- Forms the conducting surface of an eddy-current brake on an iron flywheel.
- Flywheel rim: Ø400, 26 mm wide, centred on the middle plane; up to 315 rpm when the user treads at 60.
- Magnets: five in a row, 24 mm wide, also centred. At full load their faces stand 203.6 mm from the wheel's axis.
- Air gap wanted at full load: 1 to 3 mm, never touching.
- Plastic guards stand 18.5 mm to either side of the middle plane.
- Power to turn into heat: about 170 W at most.
- The wheel is balanced after this part is on.
- 20,000 a year.

Drag comes from currents in the band, so conductivity decides the material. Copper is better still but dear and heavy. Nearly pure aluminium, 1050, conducts better than the structural alloys, and in the H14 temper it rolls easily to a hoop.

Between rim and magnets there are 3.6 mm. I give 2 mm to the band, 0.1 mm to the adhesive and 1.5 mm to air, which makes the band 404.2 mm across. The iron rim behind it closes the magnets' field.

The band is 30 mm wide, 3 mm more than the magnets on each side, to give the currents room to turn back. It overhangs the rim by 2 mm and still clears the guards by 3.5 mm.

It is made from plain strip and bonded on, so the iron needs no holes or grooves. It weighs about 0.2 kg, and the wheel behind it soaks up heat.

CAD program (FreeCAD, mm):

```python
"""Brake band."""

import FreeCAD as App
import Part
from FreeCAD import Vector

FLY_R = 200
BAND_T, BAND_HALF, BOND = 2, 15, 0.1  # aluminium band on the rim, which carries the brake's eddy currents

base = Vector(0, 0, -BAND_HALF)
outer = Part.makeCylinder(FLY_R + BOND + BAND_T, 2 * BAND_HALF, base)
inner = Part.makeCylinder(FLY_R + BOND, 2 * BAND_HALF, base)

result = outer.cut(inner)
Part.show(result)
```
